Design the arm that carries one motor of a six-rotor drone and also holds the frame's two plates apart. Origin: the frame's axis, at the lower plate's top face; x runs along the arm.

- Lower plate at z = 0: M2.5 screws from below at x = 97.5, y = ±10 mm.
- Upper plate, 1.6 mm thick, underside at z = 18 mm: M2.5 screws from above at (67.5, 0) and (97.5, ±15) mm. It ends at x = 101 mm with a tab 6.5 mm wide and 3.3 mm long.
- Motor centre at x = 275 mm: 28 mm diameter, M3 holes on 16, 19 and 25 mm circles, shaft end below its face. The seat may lean if no more than 2 % of thrust is lost.
- Thrust 8.4 N upward, at 6,600 rpm.
- Three 3 mm leads pass from under the arm into the space between the plates.
- Light, stiff, for outdoor use; 60,000 a year.

At 60,000 a year a mould pays, and one piece can be root, beam and motor seat. I use PA6-GF30, moulded round a 4 × 150 mm carbon rod because the nylon alone would flex.

The root is an open triangle, 18 mm high over its feet, with brass inserts for all five screws. A step and a notch take the upper plate's end with 0.4 mm of play. Two feet reach the lower plate, and the leads pass between their bosses, which stand about 12 mm apart.

The beam rises 8°, which costs 1 % of thrust. Its section is a low roof: a spine 6.5 mm high round the rod, and flanks opened into triangles by 1.6 mm ribs. The bending falls toward the motor, so the beam narrows from 37 to 21.6 mm.

The pad is a 40.5 mm ring with four spokes that carry the M3 holes. These stand square to the pad, 8° off the mould's draw, which would lock straight pins by almost 0.5 mm, so they are drilled in a jig after moulding. A recess 30.5 mm wide and 0.5 mm deep takes the motor, and a 9.5 mm hole clears its shaft.

The model, in CadQuery:

```python
"""Arm."""

from math import cos, radians, sin, tan
import cadquery as cq

WHEELBASE = 550
PLATE_T = 1.6
PLATE_GAP = 18
LOBE_END = 101
DRAFT, SHUT_OFF = 1, 3  # degrees on walls, and where the mould's halves shut on each other
SMALL_LEAD_IN = 0.3
OVERCUT, THROUGH_BEAM = 2, 14  # how far a cut starts outside the piece, and how far it runs through an arm
SIDES = (1, -1)
M25, M3 = 2.5, 3
CLEAR = {M25: 2.7, M3: 3.2}
KNURL = {M25: 4, M3: 4.5}
KNURL_BITE = 0.5  # each hole is so much under the knurl, and the melt fills its grooves
INSERT_HOLE = {size: knurl - KNURL_BITE for size, knurl in KNURL.items()}
INSERT_HOLE_DEPTH = 5.2  # leaves room for spare melt
RISE = 8
RISE_FROM = 135  # here the rising underside crosses the crease
CREASE_Z = 14
DECK_Z = PLATE_GAP + PLATE_T
STEP_PLAY = 0.4
STEP_X = LOBE_END + STEP_PLAY
ROOT_TIP, ROOT_TIP_HALF, ROOT_SHOULDER, ROOT_HALF = 63, 4, 93, 18.5
ROOT_WINDOW = (72, 93.5, 2.6, 14, 1.5)  # from, to, half widths, corner
SCREW_CIRCLE, INNER_SCREW, TOP_SCREW_Y, FOOT_SCREW_Y = 97.5, 67.5, 15, 10
TOP_SCREWS = [(INNER_SCREW, 0), *[(SCREW_CIRCLE, s * TOP_SCREW_Y) for s in SIDES]]
FOOT_SCREWS = [(SCREW_CIRCLE, s * FOOT_SCREW_Y) for s in SIDES]
POINT_BOSS_D, POINT_BOSS_H = 7, 2.5  # under the root's point, round its insert
FOOT_HALF, FOOT_HEEL, HEEL_TOP, FOOT_BLEND, FIN_END, FIN_BOW = 13.3, 92, 90.5, 5, 114, 1.2
WIRE_WAY, FOOT_BOSS_D, FOOT_BOSS_Y = 21.6, 7, 9.6  # the controller's leads pass between the feet
FOOT_CORE = (3.2, 2.6)  # coring of each foot's boss
SPINE_HALF, EDGE_BEVEL = 3.7, 0.7
BEAM = [(STEP_X, ROOT_HALF, 10.2, 10.3), (114, 16.4, 8.1, 8.7), (127, 14.6, 6.1, 7.3), (140, 13.1, 4.6, 6.6), (153, 12, 3.6, 6.5),
        (166, 11.4, 3.1, 6.5), (179, 11, 2.8, 6.5), (192, 10.8, 2.6, 6.5), (205, 10.8, 2.5, 6.5), (218, 10.9, 2.4, 6.5),
        (231, 11.3, 2.4, 6.5), (244, 12, 2.4, 6.5), (250, 12.6, 2.6, 6.5)]
NECK = [BEAM[-1], (256, 13.5, 3.2, 4.6), (260, 14.7, 3.2, 3.6), (264, 16.4, 2.9, 3)]
RIB, EDGE_RAIL, TRUSS_CORNER, RIB_DRAFT = 1.6, 1.9, 0.8, 0.7
POSTS = (102.5, 111, 123.5, 135, 147)  # cross ribs of the star bays at the root
BLIND_BAYS, BLIND_FLOOR = 1, 11.5  # the first bay ends at this height where it lies over the foot
TRUSS_PITCH, TRUSS_BAYS, TRUSS_LAND = 18.8, 5, 1.5
KEEL_FROM, KEEL_W = 100.5, 6.8  # carries the spine's underside on between the fins, round the rod
ROD_D, ROD_L, ROD_FROM, ROD_HEIGHT = 4, 150, 102, 3.25  # carbon rod in the spine
ROD_PINS, ROD_PIN_D = (103.4, 136, 215), 1.5  # the first one's hole lies under the plate's tab
SADDLES, SADDLE_D, SADDLE_CUP = (105.5, 136, 175, 215), 4.4, 1
NECK_POCKET = (251, 6, 15, 2.4)  # coring from below: x, length, width, depth
PAD_D, PAD_T, PAD_DRAFT, PAD_EDGE = 40.5, 3.8, 8, 1.2
PAD_WINDOW_D, SPOKE_W, PAD_CORNER, HUB_D, SHAFT_HOLE = 32, 7.3, 0.8, 13, 9.5
MOTOR_SEAT_D, MOTOR_SEAT_DEPTH, MOTOR_SEAT_RAMP = 30.5, 0.5, 3  # spokes and hub lie lower than the rim, and take a 28 mm motor
MOTOR_PATTERN = ((16, -45), (25, -45), (19, 45))  # M3 at 16 x 19 and 19 x 25, as on 22xx and 28xx outrunners
TAB_W = 6.5
TAB_L = 3.3
TAB_CORNER = 1.2


def underside(x):
    return CREASE_Z + (x - RISE_FROM) * tan(radians(RISE))


def beam_plane(x, height=0):
    """The plane that lies this far over the arm's rising underside, with its origin at x."""
    normal = cq.Vector(-sin(radians(RISE)), 0, cos(radians(RISE)))
    return cq.Plane(
        origin=(x, 0, underside(x) + height / normal.z),
        xDir=(normal.z, 0, -normal.x),
        normal=(normal.x, 0, normal.z),
    )


def beam_at(x):
    """Half width, edge height and spine height of the beam at x."""
    a, b = next(((a, b) for a, b in zip(BEAM, BEAM[1:]) if x <= b[0]), BEAM[-2:])
    return [u + (v - u) * (x - a[0]) / (b[0] - a[0]) for u, v in zip(a[1:], b[1:])]


PAD_PLANE = beam_plane(WHEELBASE / 2, PAD_T)
ROD_PLACE = beam_plane(ROD_FROM, ROD_HEIGHT)
MOTOR_HOLES = [(s * pitch / 2 * cos(radians(a)), s * pitch / 2 * sin(radians(a))) for pitch, a in MOTOR_PATTERN for s in SIDES]


def both_sides(points):
    """An outline that is symmetric about its second axis, from its right half."""
    return [*points, *[(-u, v) for u, v in reversed(points)]]


def at_points(solid, points):
    """Copies of a solid, moved to these points."""
    return cq.Workplane("XY").pushPoints(points).eachpoint(lambda loc: solid.moved(loc))


def tapered_window(start, end, narrow, wide, corner):
    points = [(start, -narrow), (end, -wide), (end, wide), (start, narrow), (start, -narrow)]
    return cq.Sketch().polygon(points).vertices().fillet(corner).reset()


def arm_section(x, half, wall_z, spine_z=None):
    """The outline across the arm: leaning in below the crease and drafted above it. The beam has bevelled edges and a roof up to its spine."""
    wall = half - (wall_z - CREASE_Z) * tan(radians(DRAFT))
    points = [(half * FOOT_HALF / ROOT_HALF, 0), (half, CREASE_Z), (wall, wall_z)]
    if spine_z:
        points += [(wall - EDGE_BEVEL, wall_z + EDGE_BEVEL), (SPINE_HALF, spine_z)]
    return cq.Wire.makePolygon([cq.Vector(x, y, z) for y, z in both_sides(points)], close=True)


def beam_section(x, half, edge, spine):
    return arm_section(x, half, underside(x) + edge - EDGE_BEVEL, underside(x) + spine)


def arm_skin():
    """The arm's outer body: root, roof-shaped beam, neck and motor pad, with the feet curving down from it."""
    root = [arm_section(x, half, PLATE_GAP) for x, half in ((ROOT_TIP, ROOT_TIP_HALF), (ROOT_SHOULDER, ROOT_HALF), (STEP_X, ROOT_HALF))]
    beam, neck = [beam_section(*row) for row in BEAM], [beam_section(*row) for row in NECK]
    far = WHEELBASE / 2 + PAD_D
    keel_l = RISE_FROM - KEEL_FROM + OVERCUT
    keel = (
        cq.Workplane("XY", origin=(KEEL_FROM + keel_l / 2, 0, CREASE_Z))
        .rect(keel_l, KEEL_W)
        .extrude(-CREASE_Z, taper=DRAFT)
        .intersect(cq.Workplane(beam_plane(RISE_FROM)).box(RISE_FROM, RISE_FROM, RISE_FROM, centered=(True, True, False)))
    )
    skin = (
        cq.Workplane(obj=cq.Solid.makeLoft(root, True))
        .union(cq.Workplane(obj=cq.Solid.makeLoft(beam)))
        .union(cq.Workplane(obj=cq.Solid.makeLoft(neck)))
    )
    # Side profile: under the root's point, behind the heel, and along the fins and the rising underside
    below = (
        cq.Workplane("XZ")
        .moveTo(STEP_X, 0)
        .sagittaArc((FIN_END, underside(FIN_END)), FIN_BOW)
        .lineTo(far, underside(far))
        .lineTo(far, -1)
        .lineTo(STEP_X, -1)
        .close()
        .extrude(PAD_D, both=True)
    )
    heel = (
        cq.Workplane("XZ")
        .polyline([(0, -1), (FOOT_HEEL, -1), (HEEL_TOP, CREASE_Z), (0, CREASE_Z)])
        .close()
        .extrude(PAD_D, both=True)
        .edges(cq.selectors.NearestToPointSelector((HEEL_TOP, 0, CREASE_Z)))
        .fillet(FOOT_BLEND)
    )
    skin = skin.cut(below).cut(heel)
    # Wire way between the feet with the keel in its roof, and bosses for the inserts
    wire_way = (
        cq.Workplane("YZ", origin=(ROOT_TIP, 0, 0))
        .polyline(both_sides([(WIRE_WAY / 2 + (CREASE_Z + 1) * tan(radians(SHUT_OFF)), -1), (WIRE_WAY / 2, CREASE_Z)]))
        .close()
        .extrude(RISE_FROM - ROOT_TIP + OVERCUT)
    )
    point_boss = cq.Solid.makeCone(POINT_BOSS_D / 2, POINT_BOSS_D / 2 + POINT_BOSS_H * tan(radians(SHUT_OFF)), POINT_BOSS_H)
    foot_boss = cq.Solid.makeCone(FOOT_BOSS_D / 2, FOOT_BOSS_D / 2 + (CREASE_Z + 1) * tan(radians(DRAFT)), CREASE_Z + 1)
    skin = (
        skin.cut(wire_way)
        .union(keel)
        .union(at_points(point_boss, [(INNER_SCREW, 0, CREASE_Z - POINT_BOSS_H)]))
        .union(at_points(foot_boss, [(SCREW_CIRCLE, s * FOOT_BOSS_Y) for s in SIDES]))
    )
    # Motor pad
    top_r = PAD_D / 2 - PAD_T * tan(radians(PAD_DRAFT))
    pad = (
        cq.Workplane(obj=cq.Solid.makeCone(PAD_D / 2, top_r, PAD_T, PAD_PLANE.toWorldCoords((0, 0, -PAD_T)), PAD_PLANE.zDir))
        .edges(cq.selectors.RadiusNthSelector(0))
        .fillet(PAD_EDGE)
    )
    motor_seat = cq.Solid.makeCone(
        MOTOR_SEAT_D / 2,
        MOTOR_SEAT_D / 2 + MOTOR_SEAT_RAMP * PAD_T,
        PAD_T,
        PAD_PLANE.toWorldCoords((0, 0, -MOTOR_SEAT_DEPTH)),
        PAD_PLANE.zDir,
    )
    return skin.union(pad).cut(cq.Workplane(obj=motor_seat))


def insert_hole():
    """The seat of a heat-set insert with its lead-in, from the face at the origin down."""
    r = INSERT_HOLE[M25] / 2
    return (
        cq.Workplane("XZ")
        .polyline([(0, -INSERT_HOLE_DEPTH), (r, -INSERT_HOLE_DEPTH), (r, -SMALL_LEAD_IN), (r + SMALL_LEAD_IN, 0), (0, 0)])
        .close()
        .revolve(360, (0, 0), (0, 1))
    )


def truss_cells():
    """The cells between the ribs' centre lines on one flank, from the root outward."""
    inner = lambda x: (x, SPINE_HALF - RIB / 2)
    outer = lambda x: (x, beam_at(x)[0] - EDGE_RAIL + RIB / 2)
    cells = []
    for k, (a, b) in enumerate(zip(POSTS, POSTS[1:])):
        if k % 2:
            cells += [(inner(a), inner(b), outer(a)), (inner(b), outer(b), outer(a))]
        else:
            cells += [(inner(a), outer(b), outer(a)), (inner(a), inner(b), outer(b))]
    start, half = POSTS[-1], TRUSS_PITCH / 2
    cells.append((inner(start), outer(start + half), outer(start)))
    for k in range(TRUSS_BAYS):
        x = start + (k + 1) * TRUSS_PITCH
        cells.append((inner(x - TRUSS_PITCH + TRUSS_LAND * bool(k)), inner(x - TRUSS_LAND), outer(x - half)))
        cells.append((inner(x - TRUSS_LAND), inner(x + TRUSS_LAND), outer(x + half), outer(x - half)))
    return cells


def truss_opening(cell, z, reach):
    """One opening between the ribs, narrowing by the draft as it reaches up or down from z."""
    return (
        cq.Workplane("XY", origin=(0, 0, z))
        .polyline(list(cell))
        .close()
        .offset2D(-RIB / 2, "intersection")
        .extrude(reach, taper=RIB_DRAFT)
        .edges("not(<Z or >Z)")
        .fillet(TRUSS_CORNER)
    )


def arm_openings():
    """What is open from below: truss, pad windows, shaft hole, coring of the neck, the feet's insert holes and the saddles' holes."""
    openings = cq.Workplane("XY")
    for cell in truss_cells()[2 * BLIND_BAYS:]:
        openings = openings.union(truss_opening(cell, underside(min(cell)[0]) - OVERCUT, THROUGH_BEAM))
    openings = openings.mirror("XZ", union=True)

    # Drawn with the spokes along the axes, and turned by 45 degrees in its place
    windows = (
        cq.Sketch()
        .circle(PAD_WINDOW_D / 2)
        .rect(PAD_D, SPOKE_W, mode="s")
        .rect(SPOKE_W, PAD_D, mode="s")
        .circle(HUB_D / 2, mode="s")
        .vertices()
        .fillet(PAD_CORNER)
        .reset()
        .circle(SHAFT_HOLE / 2)
    )
    centre = PAD_PLANE.toWorldCoords((0, 0, -PAD_T / 2)).x
    windows_plane = cq.Plane(
        origin=(centre, 0, underside(WHEELBASE / 2 - PAD_D / 2) - OVERCUT), xDir=(1, 1, 0), normal=(0, 0, 1)
    )
    pad_windows = cq.Workplane(windows_plane).placeSketch(windows).extrude(THROUGH_BEAM, taper=DRAFT)

    x, length, width, depth = NECK_POCKET
    neck_pocket = (
        cq.Workplane("XY", origin=(x, 0, underside(x) - 1))
        .slot2D(width, length, 90)
        .extrude(depth + 1, taper=DRAFT)
    )
    seat = insert_hole().rotate((0, 0, 0), (1, 0, 0), 180).val()
    core = cq.Solid.makeCone(FOOT_CORE[0] / 2, FOOT_CORE[1] / 2, CREASE_Z + 1)
    saddle = cq.Solid.makeCylinder(SADDLE_D / 2, ROD_HEIGHT + OVERCUT, cq.Vector(0, 0, 0), cq.Vector(0, 0, -1))
    return (
        openings.union(pad_windows)
        .union(neck_pocket)
        .union(at_points(seat, FOOT_SCREWS))
        .union(at_points(core, FOOT_SCREWS))
        .union(at_points(saddle, [beam_plane(x, ROD_HEIGHT - ROD_D / 2 + SADDLE_CUP).origin for x in SADDLES]))
    )


def arm_pockets():
    """What is open from above: blind bays, root window, notch for the plate's tab, the insert holes and the pins' holes."""
    pockets = cq.Workplane("XY")
    for cell in truss_cells()[:2 * BLIND_BAYS]:
        pockets = pockets.union(truss_opening(cell, DECK_Z + 1, BLIND_FLOOR - DECK_Z - 1))
    pockets = pockets.mirror("XZ", union=True)

    window = (
        cq.Workplane("XY", origin=(0, 0, PLATE_GAP + 1))
        .placeSketch(tapered_window(*ROOT_WINDOW))
        .extrude(CREASE_Z - FOOT_BLEND - PLATE_GAP - 2, taper=DRAFT)
    )
    notch = (
        cq.Workplane("XY", origin=(LOBE_END, 0, PLATE_GAP))
        .rect(2 * (TAB_L + STEP_PLAY), TAB_W + 2 * STEP_PLAY)
        .extrude(PLATE_T + 1)
        .edges("|Z")
        .fillet(TAB_CORNER)
    )
    seat = insert_hole().val()
    pin = cq.Solid.makeCylinder(ROD_PIN_D / 2, THROUGH_BEAM)
    return (
        pockets.union(window)
        .union(notch)
        .union(at_points(seat, [(x, y, PLATE_GAP) for x, y in TOP_SCREWS]))
        .union(at_points(pin, [beam_plane(x, ROD_HEIGHT).origin for x in ROD_PINS]))
    )


skin, openings, pockets = arm_skin(), arm_openings(), arm_pockets()
rod = cq.Solid.makeCylinder(ROD_D / 2, ROD_L, ROD_PLACE.origin, ROD_PLACE.xDir)
arm = (
    skin.cut(openings)
    .cut(pockets)
    .cut(cq.Workplane(obj=rod))
    .copyWorkplane(cq.Workplane(PAD_PLANE))
    .pushPoints(MOTOR_HOLES)
    .hole(CLEAR[M3], PAD_T + 1)
)

result = arm
```
